This part holds the end of a rope conduit on a motor-driven prosthetic foot. It stands on two horns of the frame. Their top faces are level, 6.4 mm long fore and aft, and reach from 18.5 to 25 mm either side of the foot's mid-plane, with a tapped M3 hole in each at 21.8 mm. The rope runs down between them, 11 mm to one side of the mid-plane.

The conduit is 8.5 mm outside, and its end has to stand 12.5 mm above the horns. Under it sits a loose bush, 8.55 mm across and 10 mm long, through which the 3 mm rope leaves up to 8 degrees off its axis. Rope pull is 0.57 kN, and the conduit pushes down with the same force. When the rope goes slack, the conduit must stay in. Five a year, used indoors.

The thrust comes down 11 mm off centre between two supports, so I make a column on a bridge, in one piece. It is milled upright from 7075 bar, which keeps the conduit's seat and the rope's exit in line.

The bridge is 50 mm long, 6.4 wide and 6.3 high. The horn away from the rope carries 570 x 7.5 / 37 = 116 N, which bends the bridge beside the column to about 65 MPa, so this section is ample. Radii of 3.5 mm blend it into the column.

The column is a 12.7 mm hexagon, 37.5 high. An 8.6 mm bore, 35 deep, takes 25 mm of conduit with the bush below it. The 2.5 mm floor has a 7 mm hole, which holds the bush and lets the rope swing. An M3 set screw, 5 mm below the top, holds the conduit when the rope is slack. It goes through a corner of the hexagon, where the wall is 2.8 mm; at a flat it is only 2.

The part in CadQuery (millimetres):

```python
"""Conduit socket. The conduit's socket on its bridge; the origin is under the rope's exit."""

import math

import cadquery as cq

FRAME_Y = 25
SHELF_L = 6.4
SHELF_Z = 124
LEAD_IN = 0.3
SOCKET_AF, SOCKET_TOP_Z, BRIDGE_T, BRIDGE_SCREW_Y = 12.7, 161.5, 6.3, 21.8
CONDUIT_D = 8.5
CONDUIT_DEPTH = 25
SOCKET_BORE, SOCKET_CORNER = CONDUIT_D + 0.1, 1.5
CONDUIT_SCREW_ANGLE, CONDUIT_SCREW_DROP = 150, 5  # keeps the conduit in when the rope is slack
FLARE_L = 10
FLOOR_HOLE = 7
PULLEY_Y = 11


def socket_column(height):
    corner_r = SOCKET_AF / 2 / math.cos(math.radians(30))
    angles = [math.radians(30 + 60 * i) for i in range(6)]
    return (
        cq.Workplane("XY")
        .polyline([(corner_r * math.cos(a), corner_r * math.sin(a)) for a in angles])
        .close()
        .extrude(height)
        .edges("|Z")
        .fillet(SOCKET_CORNER)
    )


height = SOCKET_TOP_Z - SHELF_Z
bridge = (
    cq.Workplane("XY", origin=(0, -PULLEY_Y, 0))
    .rect(SHELF_L, 2 * FRAME_Y)
    .pushPoints([(0, sign * BRIDGE_SCREW_Y) for sign in (-1, 1)])
    .circle(1.7)
    .extrude(BRIDGE_T)
    .union(socket_column(BRIDGE_T))
    .edges("|Z")
    .filter(lambda e: abs(abs(e.Center().x) - SHELF_L / 2) < 1e-3 and abs(e.Center().y) < SOCKET_AF / 2)
    .fillet(3.5)
)
floor_z = height - CONDUIT_DEPTH - FLARE_L
bore = (
    cq.Workplane("XZ")
    .polyline([
        (0, 0),
        (FLOOR_HOLE / 2 + LEAD_IN, 0),
        (FLOOR_HOLE / 2, LEAD_IN),
        (FLOOR_HOLE / 2, floor_z),
        (SOCKET_BORE / 2, floor_z),
        (SOCKET_BORE / 2, height - 0.5),
        (SOCKET_BORE / 2 + 0.5, height),
        (0, height),
    ])
    .close()
    .revolve(360, (0, 0, 0), (0, 1, 0))
)
conduit_screw = (
    cq.Workplane("YZ", origin=(0, 0, height - CONDUIT_SCREW_DROP))
    .circle(1.5)  # M3
    .extrude(SOCKET_AF)
    .rotate((0, 0, 0), (0, 0, 1), CONDUIT_SCREW_ANGLE)
)

result = socket_column(height).union(bridge).cut(bore).cut(conduit_screw)
```
